The housing carries all the works of a camera head's motor drive, used in the dry; 2,000 a year. From the output axis and the case's lower face (z up), it fills an 85 x 95 outline, corners 11.5 and 9, from a cover at z 2.5 to a shell at 41, with M3 screws at (±35.5, 39), (±24, -33) and 3 mm dowels at (±18, -33). It holds two 20 x 32 x 7 bearings at z 6.5 and 17.5, under 490 N endways, and their ring (M2.5, radius 20); a worm carrier on z 20.5, dowel (35, 10), M3 (35, -12) and (35, 3.5), set sideways at y -18; a 36.5 motor along y 24 to 44, axis x 12.6, z 21.8; a board on three M2.5 posts, two sockets facing +y; a side panel beyond x -39.5, screwed at (-27.5, ±7); a battery seat and latch beyond y -37.

Bearings, carrier and motor must keep their places to each other, so one piece holds them all. It is milled from 6061 plate; 2,000 a year don't pay for a casting tool.

Both bearings sit in one bore inside a 37 mm boss. Above them a lip closes the bore to 28 mm and takes the endways load. It is 1 mm thick and overhangs 2 mm, so 490 N at its very edge bends it at 58 MPa. The bearings stand 0.3 mm out of their seat at the bottom, which lets the ring nip them.

The floor's top is at z 10.5, but the motor reaches down to 3.6, so the floor is open under it. The carrier rests on a shelf along the +x wall. That wall is 3 mm thick and holds the thread of the screw that sets the carrier. The main pocket's inner corners have a radius of 5 mm, so a stout cutter can reach its floor. The battery's end and the -x side are left open for their plastic parts.

CAD program (CadQuery, mm):

```python
"""Housing."""

import math
import cadquery as cq

case_w, case_l, case_r, battery_end_r = 85, 95, 11.5, 9
cover_t = 2.5
seam_z = 41
top_z = 52.5
seam_break = 0.2
case_screws = [(-35.5, 39), (35.5, 39), (-24, -33), (24, -33)]
dowels, dowel_d, dowel_l = [(-18, -33), (18, -33)], 3, 8
room_x, room_y, floor_z, room_r = 39.5, 45.5, 10.5, 5
corner_x, corner_y = 32.4, 35.5  # screw posts beside the motor
post_x0, post_x1, post_y, post_r = 14.5, 27.5, -28.5, 1.5  # screw posts behind the battery
shelf_x, shelf_y, shelf_z = 31, 19.5, 20.5  # seat of the worm carrier
well_x, well_r = -7, 3.5  # opening in the floor for the motor
side_end = -30
side_post_r = 7
side_nose_r = 2.4
clear = {2: 2.2, 2.5: 2.9, 3: 3.4, 4: 4.5, 6: 6.6}
pitch = {2: 0.4, 2.5: 0.45, 3: 0.5, 4: 0.7, 6: 1}
main_bearing, bearing_z = (20, 32, 7, 23.8), (6.5, 17.5)  # 6804: bore, outside, width, inner ring
main_seat_d = main_bearing[1] - 0.01
bearing_top = bearing_z[1] + main_bearing[2]
boss_d, boss_top, boss_bevel, lip_d = 37, 25.5, 1.2, 28  # the bevel clears the worm
ring_nip = 0.3
ring_room_d = 47.6
ring_screws = [(20 * math.cos(math.radians(a)), 20 * math.sin(math.radians(a))) for a in (30, 150, 270)]
worm_z = 28.8
spine_x = 35
carrier_screws, carrier_pivot = [(spine_x, -12), (spine_x, 3.5)], (spine_x, 10)
adjuster_y, adjuster_d = -18, 2.5  # swings the carrier on its dowel: run in until the worm bottoms, then backed off an eighth of a turn
board_t = 1.6
key_foot_screws, key_foot_holes = [(-27.5, -7), (-27.5, 7)], (3.2, 6.5, 3)  # hole, counterbore, its depth
standoff_h, standoffs = 5, [(-28.5, 41.5), (-23.5, -22), (10, -25)]
board_z = floor_z + standoff_h
jack_x = -21.5
jack_nose_d = 5
jack_up = 2.5
usb_x, usb_size, usb_window = -11.5, (8.94, 7.35, 3.26), (9.6, 3.9, 1.5)  # USB-C receptacle
usb_well = (13, 7, 1)
bay_y = -37
rebate = 0.6
pack_z = (cover_t + seam_z + rebate) / 2
seat_screws_x = (-19.5, 19.5)
seat_boss_d = 7.6
seat_boss_h = 1.5
latch_x = (35, 40.4)
latch_travel = 2.1
latch_gap = 0.2
latch_flange = (17, 5)
latch_mid = sum(latch_x) / 2
gate_relief_d, gate_relief = 3.6, 1.2  # a groove in the latch's pocket stands so far off the flange, clear of the vestige of its gate


def level(z):
    return cq.Workplane("XY", origin=(0, 0, z))


def across_y(y):
    """The sketch's x and y are the piece's x and z; it faces -y."""
    return cq.Workplane("XZ", origin=(0, y, 0))


def across_x(x):
    """The sketch's x and y are the piece's y and z; it faces +x."""
    return cq.Workplane("YZ", origin=(x, 0, 0))


def panel(x0, x1, y0, y1, r=0):
    """A rectangle between those bounds, as a sketch."""
    s = cq.Sketch().push([((x0 + x1) / 2, (y0 + y1) / 2)]).rect(abs(x1 - x0), abs(y1 - y0)).reset()
    return s.vertices().fillet(r).reset() if r else s


def outline(points):
    """A sketch through (x, y) or (x, y, corner radius)."""
    s = cq.Sketch().polygon([p[:2] for p in points + points[:1]])
    for p in points:
        if len(p) > 2:
            s = s.vertices(cq.selectors.NearestToPointSelector((p[0], p[1], 0))).fillet(p[2]).reset()
    return s


def case_outline():
    x, y = case_w / 2, case_l / 2
    return outline([(-x, -y, battery_end_r), (x, -y, battery_end_r), (x, y, case_r), (-x, y, case_r)])


def side_room():
    """What the side panel takes of the case, from the bay to the sockets' end."""
    return outline([(-case_w, bay_y), (-room_x, bay_y), (-room_x, room_y, side_post_r), (side_end, room_y, side_nose_r), (side_end, case_l), (-case_w, case_l)])


def battery_bay():
    return panel(-case_w, case_w, -case_l, bay_y)


def housing_room(shelf):
    """The pocket's outline, above the carrier's shelf or below it; it is open to the bay and to the side panel."""
    past = bay_y - 2 * room_r
    right = [(shelf_x, post_y, room_r), (shelf_x, shelf_y, post_r), (room_x, shelf_y, room_r)] if shelf else [(room_x, post_y, room_r)]
    return outline([(-case_w, past), (-post_x1, past), (-post_x1, post_y, post_r), (-post_x0, post_y, post_r), (-post_x0, past),
                    (post_x0, past), (post_x0, post_y, post_r), *right,
                    (room_x, corner_y, room_r), (corner_x, corner_y, post_r), (corner_x, room_y, room_r),
                    (-corner_x, room_y, room_r), (-corner_x, corner_y, post_r), (-case_w, corner_y)])


def motor_well():
    return outline([(well_x, shelf_y, well_r), (room_x, shelf_y, room_r), (room_x, corner_y, room_r), (corner_x, corner_y, post_r), (corner_x, room_y, room_r), (well_x, room_y, well_r)])


def usb_outline(w, h, r):
    z = board_z + board_t + usb_size[2] / 2
    return panel(usb_x - w / 2, usb_x + w / 2, z - h / 2, z + h / 2, r)


def latch_outline(width, grow=0):
    return panel(latch_x[0] - grow, latch_x[1] + grow, pack_z - width / 2 - grow, pack_z + width / 2 + grow, 1.5 + grow)


def latch_pocket():
    floor = across_y(latch_floor_y)
    groove = floor.moveTo(latch_mid, pack_z + latch_flange[0] / 2 + gate_relief - gate_relief_d / 2).circle(gate_relief_d / 2).extrude(case_r)
    return across_y(latch_floor_y).placeSketch(latch_outline(latch_flange[0], latch_gap)).extrude(case_r).union(groove)


jack_z = board_z + board_t + jack_up
latch_floor_y = bay_y + latch_flange[1] + latch_travel
ring_seat_z = bearing_z[0] + ring_nip
carrier_tap_depth, dowel_press_d, jack_hole_d = 11, dowel_d - 0.02, jack_nose_d + 0.6

housing = level(cover_t).placeSketch(case_outline()).extrude(seam_z - cover_t)
housing = housing.faces("<Z or >Z").edges().chamfer(seam_break)

# battery bay, and the place of the side panel
housing = housing.cut(level(0).placeSketch(battery_bay()).extrude(top_z))
housing = housing.cut(level(0).placeSketch(side_room()).extrude(top_z))

# room for the works, with the carrier's shelf and the bearing boss
housing = housing.cut(level(shelf_z).placeSketch(housing_room(False)).extrude(seam_z))
housing = housing.cut(level(floor_z).placeSketch(housing_room(True)).extrude(seam_z))
boss = level(cover_t).circle(boss_d / 2).extrude(boss_top - cover_t).faces(">Z").edges().chamfer(boss_bevel)
lead = main_seat_d / 2 + 0.3
bearing_room = (
    cq.Workplane("XZ")
    .polyline([(0, 0), (ring_room_d / 2, 0), (ring_room_d / 2, ring_seat_z), (lead, ring_seat_z), (main_seat_d / 2, ring_seat_z + 0.3),
               (main_seat_d / 2, bearing_top), (lip_d / 2, bearing_top), (lip_d / 2, seam_z), (0, seam_z)])
    .close()
    .revolve(360, (0, 0, 0), (0, 1, 0))
)
housing = housing.union(boss).cut(bearing_room)
housing = housing.cut(level(0).placeSketch(motor_well()).extrude(floor_z))

# screw and dowel holes
housing = (
    housing
    .cut(level(0).pushPoints(case_screws).circle(clear[3] / 2).extrude(seam_z))
    .cut(level(seam_z).pushPoints(dowels).circle(dowel_press_d / 2).extrude(-(dowel_l / 2 + 1)))
    .cut(level(shelf_z).pushPoints([carrier_pivot]).circle(dowel_press_d / 2).extrude(-(dowel_l / 2 + 1)))
    .cut(level(0).pushPoints(ring_screws + standoffs).circle(1.25).extrude(floor_z))
    .cut(level(cover_t).pushPoints(key_foot_screws).circle(key_foot_holes[0] / 2).extrude(floor_z))
    .cut(level(cover_t).pushPoints(key_foot_screws).circle(key_foot_holes[1] / 2).extrude(key_foot_holes[2]))
    .cut(level(0).pushPoints(carrier_screws).circle((3 - pitch[3]) / 2).extrude(shelf_z))
    .cut(level(shelf_z).pushPoints(carrier_screws).circle(1.5).extrude(-carrier_tap_depth))
    .cut(across_x(room_x).moveTo(adjuster_y, worm_z).circle(adjuster_d / 2).extrude(case_w))
)

# shutter and USB-C sockets
housing = (
    housing
    .cut(across_y(room_y).moveTo(jack_x, jack_z).circle(jack_hole_d / 2).extrude(-case_r))
    .cut(across_y(room_y).placeSketch(usb_outline(*usb_window)).extrude(-case_r))
    .cut(across_y(case_l / 2).placeSketch(usb_outline(*usb_well[:2], 2.5)).extrude(usb_well[2]))
)

# latch pocket and the battery seat's screws
seat_screws = [(x, pack_z) for x in seat_screws_x]
housing = (
    housing
    .cut(latch_pocket())
    .cut(across_y(post_y).pushPoints(seat_screws).circle(1.25).extrude(case_r))
    .cut(across_y(bay_y).pushPoints(seat_screws).circle(seat_boss_d / 2 + 0.1).extrude(-seat_boss_h))
)

result = housing
```
